Spilt liquid creeps along the underside of our robot's load plate and runs down its two support rails. Please design a shield between rails and turntable hub that makes it drip at least 50 mm outside the hub.

Measured from the turning axis: the hub is 194 mm across with a 60 mm sight hole that a camera looks through. The rails are 8 x 144 mm and stand at x ±55. Ten M5 screws pass down at x ±55, y 0, ±32 and ±64, and four 4 mm dowels at x ±55, y ±48. Stay inside the 422 mm disc below, and no thicker than 2 mm.

The rails press through your part. With an off-centre rack in an emergency stop, one of them carries 14 kN. We make 400 robots a year.

A flat disc catches what runs down the rails. At 334 mm across it reaches 70 mm past the hub all round, and stays well within the turntable disc.

With flat edges, though, it wouldn't keep the hub dry. Between the rails the liquid has only 21 mm to go to the sight hole, and would fall through it toward the camera; at the rim it could creep back along the underside, as it does under the load plate. So both edges are bent by 45 degrees. The sight hole's edge rises 4 mm as a dam: water on a level sheet spreads before it stands that deep. The rim goes down 4 mm, and the liquid drips from its lowest edge, 69 mm outside the hub. Both lips stand clear of rails and hub. Of the 9.5 mm of room above the disc and 12.7 mm below, they leave 5.5 and 8.7 mm. The limit of 2 mm is taken as the sheet's thickness, which is 1.52 mm everywhere, in the lips too; measured over both lips, the disc is 9.5 mm high.

The disc is also part of the load path, so it must not creep or crush. Under one rail, less the holes, 996 mm2 of it carries 14 kN, or 14 MPa. Plastic sheet would slowly give and let the screws go slack; aluminium of 1.52 mm won't.

The laser cuts the flat blank in one go: the outline at 336 mm, the sight hole at 58 mm, ten 5.5 mm screw holes and four 4.2 mm dowel holes. A press tool then bends both lips, which brings the outline to 334 mm and the sight hole to 60 mm. The hole's edge is deburred first, as it stretches by up to 7%; aluminium 6061-T6 bears about 10%. The dowels locate the rails on the hub and only pass through here, so the holes have play. After pressing, the disc is anodised black. Powder coat is a plastic too, and would creep under the rails and let the screws go slack. The hub and the load plate are painted, so their designers are asked to mask the faces where the rails press: the hub's top, and two strips of 8 x 144 mm under the load plate.

The part in build123d (millimetres):

```python
"""Guard disc: aluminium sheet with two pressed lips, then anodised black, as paint would creep under the rails."""

from build123d import *

SIDES = (1, -1)  # the signs of x and y
SIGHT_D = 60
RAIL_X = 55
RAIL_SCREWS = (-64, -32, 0, 32, 64)
RAIL_DOWEL_Y = 48
RAIL_DOWEL_HOLE = 4.2
GUARD_D = 334
GUARD_T = 1.52
LIP, BEND_R = 4, 3  # the lips' height over the flat sheet, and the radius inside their bends
THREADS = {3: (0.5, 3.4, 5.5, 2.5), 4: (0.7, 4.5, 7, 3), 5: (0.8, 5.5, 8.5, 4), 6: (1, 6.6, 10, 5), 8: (1.25, 9, 13, 6), 10: (1.5, 11, 16, 8)}

HANGING = (Align.CENTER, Align.CENTER, Align.MAX)


def corners(size, centre=(0, 0)):
    return [(centre[0] + a * size[0] / 2, centre[1] + b * size[1] / 2) for a in SIDES for b in SIDES]


RAIL_FIX = [(side * RAIL_X, y) for side in SIDES for y in RAIL_SCREWS]
RAIL_DOWELS = corners((2 * RAIL_X, 2 * RAIL_DOWEL_Y))


def at(points, z):
    return Locations(*[(x, y, z) for x, y in points])


def through(d, points, top=500):
    with at(points, top):
        Cylinder(d / 2, 1000, align=HANGING, mode=Mode.SUBTRACT)


def rounded(points):
    """A polygon of (x, y, corner radius)."""
    with BuildSketch() as shape:
        Polygon(*[p[:2] for p in points], align=None)
        for x, y, r in points:
            if r:
                fillet(shape.vertices().sort_by_distance((x, y, 0))[0], r)
    return shape.sketch


def lipped_section():
    """The sheet's section, radius and height, with its edges bent by 45 degrees: up as a dam round the sight hole, down as a drip edge at the rim."""
    edge, mitre = GUARD_T / 2 ** 0.5, GUARD_T * (2 ** 0.5 - 1)
    hole, rim, top = SIGHT_D / 2, GUARD_D / 2, GUARD_T + LIP
    bend = hole + edge + LIP
    dam = [(bend, GUARD_T, BEND_R), (hole + edge, top, 0), (hole, top - edge, 0), (bend - mitre, 0, BEND_R + GUARD_T)]
    return rounded(dam + [(hole + rim - x, GUARD_T - z, r) for x, z, r in dam])


section = Plane.XZ * lipped_section()

with BuildPart() as piece:
    revolve(section, Axis.Z)
    through(THREADS[5][1], RAIL_FIX)
    through(RAIL_DOWEL_HOLE, RAIL_DOWELS)

result = piece.part
```
